This part closes the front of a 32 mm bore air cylinder, guides its 12 mm rod and carries the cylinder's rocking pivots. Two shoulder screws, 8.48 mm with M5 ends, enter from the sides, on an axis 13.9 mm ahead of the barrel's mouth, and take up to 804 N between them. They pass through bracket ears whose inner collars stand 37.8 mm apart and whose ends have a 10.7 mm radius about the pivot. The barrel has three M5 threads on a 39 mm circle, at 39.5 degrees either side of the top and at the bottom. Inside go a 12 × 16 × 10 sintered bush, a 12 × 17 × 5 rod seal with a snap-in bead and a 29.5 × 1.5 O-ring. A G1/8 port on top must feed the bore through a choke. Pressure reaches 10 bar; 6,000 a year, light and rustproof.

Most of the work is bores and threads on three axes, so I start from a sawn 6061-T6 profile, turn both faces and mill the rest. It is light, and anodising protects it.

A 6 mm spigot, 0.06 mm under the bore, centres the barrel. Its groove squeezes the O-ring from 1.5 to 1.225 mm. The bush sits at the spigot's end, with the seal in front of it.

The cheeks are cut back to 37.2 mm, to turn between the ears' collars with 0.3 mm of play a side. Each has an 8.5 mm seat, 2 mm deep, so the screw's shoulder takes the thrust and the M5 thread clamps it upright. An 18 mm recess round the rod gives those threads somewhere to run out.

The port stands between the two upper screws, and its drilling stops 2.1 mm above the recess. Its floor must be milled flat, because an ordinary drill's point, 2.6 mm long, would break through. A 0.9 mm hole chokes the air, then widens to 2.5 mm on its way to the bore. Counterbores take the barrel screws' heads.

The part in build123d (millimetres):

```python
"""Front block: x runs back along the rod from its front face, so the barrel's mouth is at x = 20.3; z points up."""

from math import cos, radians, sin
from build123d import *

BREAK = 0.3  # lead-in chamfers
BLOCK_L, BLOCK_W, BLOCK_H, BLOCK_TOP = 20.3, 45.5, 50.0, 24.3
TOP_CORNER, LOW_CORNER = (3.3, 4.0), (8.0, 3.0)  # chamfers: across, high
CHEEK_W, CHEEK_L, CHEEK_R = 37.2, 12.2, 6.35
TRUNNION_X = 6.4
SOCKET_D, SOCKET_L = 8.5, 2.0  # H7 seat of each trunnion screw's shoulder
RUNOUT_D, RUNOUT_L = 5.2, 1.0  # clears the end of its thread
SCREW_CIRCLE, SCREW_ANGLES = 39.0, (-39.5, 39.5, 180.0)
SCREW_HOLE = 5.5
CBORE_D = 9.5
CBORE_L = 5.3
M5 = 5.0
MOUTH_D, MOUTH_L = 18.0, 9.3  # recess round the rod, into which the trunnion threads run out
SEAL_D, SEAL_FROM, SEAL_TO = 17.0, 10.2, 15.2  # seat of a 12 x 17 rod seal with wiper
BEAD_D, BEAD_W = 18.0, 1.1  # groove for the seal's retaining bead
THROAT_D = 12.5
GUIDE_D, GUIDE_L = 16.0, 10.0  # H7 seat of a sintered bush 12 x 16 x 10
SPIGOT_L, SPIGOT_PLAY = 6.0, 0.06
GLAND_D, GLAND_AT, GLAND_W = 29.55, 2.4, 2.0  # for an O-ring 29.5 x 1.5, beyond the barrel's lead-in
AIR_Z, AIR_D, AIR_L = 12.2, 2.5, 10.0  # drilling from the front port to the bore
PORT_D = 9.73
PORT_DRILL = 8.8
PORT_TAPPED = 9.0  # takes a fitting's stud of up to 7.5
FRONT_PORT_X, FRONT_PORT_DRILLED = 10.2, 13.2  # depth
RESTRICTOR = 0.9  # chokes the exhaust at about 100 mm/s of the piston
BORE = 32.0  # honed
SPIGOT_END = BLOCK_L + SPIGOT_L
SCREWS = [(SCREW_CIRCLE / 2 * sin(radians(a)), SCREW_CIRCLE / 2 * cos(radians(a))) for a in SCREW_ANGLES]


def outline(corners, plane=Plane.XY):
    """A face through corners (u, v) or (u, v, radius)."""
    points = [c[:2] for c in corners]
    if sum(a[0] * b[1] - a[1] * b[0] for a, b in zip(points, points[1:] + points[:1])) < 0:
        points.reverse()
    with BuildSketch(plane) as face:
        Polygon(*points, align=None)
        for u, v, r in (c for c in corners if len(c) == 3):
            fillet(face.vertices().sort_by_distance((u, v, 0))[0], r)
    return face.sketch


def disc(d, at, way):
    """A round face, to be extruded along way."""
    with BuildSketch(Plane(at, z_dir=way)) as face:
        Circle(d / 2)
    return face.sketch


def block_corners():
    half, bottom = BLOCK_W / 2, BLOCK_TOP - BLOCK_H
    side = [(half - LOW_CORNER[0], bottom), (half, bottom + LOW_CORNER[1]), (half, BLOCK_TOP - TOP_CORNER[1]), (half - TOP_CORNER[0], BLOCK_TOP)]
    return side + [(-y, z) for y, z in reversed(side)]


spigot, gland, seat = (BORE - SPIGOT_PLAY) / 2, BLOCK_L + GLAND_AT, SPIGOT_END - GUIDE_L
with BuildPart() as block:
    extrude(outline(block_corners(), Plane.YZ), BLOCK_L)
    # Spigot with its O-ring groove
    revolve(outline([(BLOCK_L, 0), (BLOCK_L, spigot), (gland, spigot), (gland, GLAND_D / 2), (gland + GLAND_W, GLAND_D / 2),
                     (gland + GLAND_W, spigot), (SPIGOT_END - BREAK, spigot), (SPIGOT_END, spigot - BREAK), (SPIGOT_END, 0)]), Axis.X)
    # The recess, and the seats of the rod seal and the bush
    revolve(outline([(0, 0), (0, MOUTH_D / 2 + BREAK), (BREAK, MOUTH_D / 2), (MOUTH_L - BREAK, MOUTH_D / 2), (MOUTH_L + BREAK, SEAL_D / 2),
                     (SEAL_FROM, SEAL_D / 2), (SEAL_FROM, BEAD_D / 2), (SEAL_FROM + BEAD_W, BEAD_D / 2),
                     (SEAL_FROM + BEAD_W, SEAL_D / 2), (SEAL_TO, SEAL_D / 2), (SEAL_TO, THROAT_D / 2),
                     (seat, THROAT_D / 2), (seat, GUIDE_D / 2), (SPIGOT_END - BREAK, GUIDE_D / 2), (SPIGOT_END, GUIDE_D / 2 + BREAK),
                     (SPIGOT_END, 0)]), Axis.X, mode=Mode.SUBTRACT)
    # Cheeks, relieved for the ears, and bored and tapped for the trunnion screws
    for side in (-1, 1):
        y, end = side * CHEEK_W / 2, CHEEK_L + CHEEK_R
        extrude(outline([(0, y), (end, y, CHEEK_R), (end, side * BLOCK_W), (0, side * BLOCK_W)]), BLOCK_H, both=True, mode=Mode.SUBTRACT)
        for d, depth in ((SOCKET_D, SOCKET_L), (RUNOUT_D, SOCKET_L + RUNOUT_L), (M5, CHEEK_W / 2)):
            extrude(disc(d, (TRUNNION_X, y, 0), (0, -side, 0)), depth, mode=Mode.SUBTRACT)
        extrude(disc(SOCKET_D + 2 * BREAK, (TRUNNION_X, y, 0), (0, -side, 0)), BREAK, taper=45, mode=Mode.SUBTRACT)
    with Locations(*[Plane((0, y, z), z_dir=(-1, 0, 0)) for y, z in SCREWS]):
        CounterBoreHole(SCREW_HOLE / 2, CBORE_D / 2, CBORE_L)
    # Front port, and its restricted drilling to the bore
    for d, depth in ((PORT_DRILL, FRONT_PORT_DRILLED), (PORT_D, PORT_TAPPED)):
        extrude(disc(d, (FRONT_PORT_X, 0, BLOCK_TOP), (0, 0, -1)), depth, mode=Mode.SUBTRACT)
    for d, depth in ((AIR_D, AIR_L), (RESTRICTOR, SPIGOT_END - FRONT_PORT_X)):
        extrude(disc(d, (SPIGOT_END, 0, AIR_Z), (-1, 0, 0)), depth, mode=Mode.SUBTRACT)

result = block.part
```
